A robot of about 2,430 kg is carried by a fork-lift, whose two tines each pass through two brackets on the robot's cast foot. Design the bracket.

1. It is screwed onto a level milled boss, about 58 x 96 mm. Two M16 threads, 50 mm apart, lie along the middle of the boss's long side.
2. The tine is 120 mm wide and 50 mm thick. It runs level, at right angles to the row of screws and centred on it, with its middle about 120 mm above the boss.
3. Upward load: 9 kN per bracket, which is a quarter of the weight with half as much again for jolts and uneven lifting.
4. The driver needs some play to find the opening.
5. 1,200 a year; it stays on the robot, indoors.

The bracket is a flat foot and an upright with a window, so one piece of 15 mm S355 plate, laser-cut and bent once, does the job without a weld. The inside radius is 30 mm, twice the thickness.

The window is 150 x 66 mm, which gives the tine 15 mm of play a side and 16 mm in height. Above it stands a bar 24 mm high. As a simple beam under 9 kN it sees about 140 MPa.

The foot is the harder place. The upright's middle stands 66.5 mm from the screws, so they see 9 x 66.5 = 600 N m. Across the two holes, 61 mm of plate is left, which gives about 260 MPa against a yield of 355. This settles the thickness.

The foot is 96 mm wide to match the boss, and the upright widens to 200 mm round the window. The screw holes are drilled after bending, so the bend's tolerance doesn't shift them.

CAD program (CadQuery, mm):

```python
"""Fork bracket."""

import math
import cadquery as cq

CLEARANCE = {3: 3.4, 4: 4.5, 5: 5.5, 6: 6.6, 8: 9, 10: 11, 12: 13.5, 16: 17.5, 20: 22, 24: 26}
BOSS_X = 163
BOSS_TOP = 78
FORK_SCREW_PITCH = 50
FORK_T = 15
FORK_BEND = 30
FORK_X, FORK_TOE, FORK_TOP, FORK_W, FORK_FOOT_W, FORK_SHOULDER = 237, 140, 257, 200, 96, 140
FORK_WINDOW, FORK_WINDOW_Z = (150, 66), 200


def fork_upright():
    """The bracket's upright in y and z, down to where the bend begins."""
    root, foot, half = FORK_T + FORK_BEND, FORK_FOOT_W / 2, FORK_W / 2
    rows = [(foot, root), (foot, root + 8), (half, FORK_SHOULDER - BOSS_TOP + 12), (half, FORK_TOP - BOSS_TOP)]
    window = (
        cq.Workplane("XY")
        .box(FORK_T, *FORK_WINDOW)
        .edges("|X")
        .fillet(10)
        .translate((outside - FORK_T / 2, 0, FORK_WINDOW_Z - BOSS_TOP))
    )
    return (
        cq.Workplane("YZ", origin=(outside - FORK_T, 0, 0))
        .polyline(rows + [(-y, z) for y, z in rows[::-1]])
        .close()
        .extrude(FORK_T)
        .edges("|X")
        .filter(lambda e: abs(e.Center().z - (root + 8)) < 0.1)
        .fillet(6)
        .edges("|X and (<Y or >Y)")
        .fillet(20)
        .cut(window)
    )


def fork_foot():
    """The bracket's foot and bend; x = 0 is its screws."""
    toe, root = FORK_TOE - BOSS_X, FORK_T + FORK_BEND
    start = outside - root
    c = math.cos(math.radians(45))
    return (
        cq.Workplane("XZ")
        .moveTo(toe, 0)
        .lineTo(start, 0)
        .threePointArc((start + root * c, root - root * c), (outside, root))
        .lineTo(outside - FORK_T, root)
        .threePointArc((start + FORK_BEND * c, root - FORK_BEND * c), (start, FORK_T))
        .lineTo(toe, FORK_T)
        .close()
        .extrude(FORK_FOOT_W / 2, both=True)
        .edges("|Z and <X")
        .fillet(10)
    )


outside = FORK_X - BOSS_X
screw_holes = (
    cq.Workplane("XY", origin=(0, 0, -1))
    .rarray(1, FORK_SCREW_PITCH, 1, 2)
    .circle(CLEARANCE[16] / 2)
    .extrude(FORK_T + 2)
)

result = fork_foot().union(fork_upright()).cut(screw_holes)
```
